A robot's road wheel hangs outboard of its suspension arm on an M4 through screw, and something must hold the two 32.1 mm apart. Measured outward from the arm's face, a frame plate fills 8.5 to 10.5 mm and leaves a radius of 6 mm round the screw at the top of the travel; at 32.1 mm stands the inner ring of a ball bearing, 4 mm bore and 5.6 mm outside, whose outer ring must turn freely. The arm is aluminium with a 4.2 mm hole. The screw is tightened to 1.5 N m, and the wheel loads it with up to 28 N at 42.5 mm. Indoor use; 16,000 a year.

Screw and tube act as one beam as long as the joint stays clamped, and 1.5 N m gives about 1.9 kN. The tube is therefore turned from free-cutting steel, with a 4.2 mm bore, and nickel plated.

Each end suits what it touches. The nose is 5.5 mm across for 1 mm, so it presses on the inner ring only. This is the weakest section: clamp and bending make about 220 MPa there, a little over half the steel's yield.

At the arm the wheel's moment is greatest, 28 x 42.5 = 1,190 N mm, and the metal is softer. A foot 9 mm across and 1.5 mm thick brings the clamp pressure down to about 40 MPa, from about 100 on the bare tube.

Between them the tube is 6.5 mm across, which leaves 2.75 mm to the frame plate at the top of the travel.

The part in CadQuery (millimetres):

```python
"""Wheel standoff."""

import cadquery as cq

SHEET = 2
M4_CLOSE = 4.2
TRACK_Y = 114
LANE_Y = 8
POST_L = 2 * LANE_Y - SHEET
FLANGE_T = 1
FLANGE_GAP = 0.4  # between the wheel's inner face and the flange of its bearing; it takes up the scatter of the wheel's parts
HUB_HALF = POST_L / 2 + SHEET + FLANGE_T
HUB_BACK = HUB_HALF + FLANGE_GAP
SLEEVE_NOSE = 5.5
SLEEVE_BREAK = 0.1
STANDOFF_D = 6.5
NOSE_L = 1
WHEEL_FOOT = (9, 1.5)
ARM_OUT = 71.5


def sleeve(steps, bore, edge):
    """A turned tube, from z = 0 up through steps of (diameter, length), its ends broken by edge."""
    tube = cq.Workplane("XY")
    z = 0
    for d, length in steps:
        tube = (
            tube.copyWorkplane(cq.Workplane("XY", origin=(0, 0, z)))
            .circle(d / 2)
            .extrude(length)
        )
        z += length
    tube = tube.faces("<Z or >Z").edges().chamfer(edge)
    return tube.faces(">Z").workplane().hole(bore)


def standoff(foot, length):
    return [foot, (STANDOFF_D, length - foot[1] - NOSE_L), (SLEEVE_NOSE, NOSE_L)], M4_CLOSE, SLEEVE_BREAK


WHEEL_STANDOFF = standoff(WHEEL_FOOT, TRACK_Y - HUB_BACK - ARM_OUT)

result = sleeve(*WHEEL_STANDOFF)
```
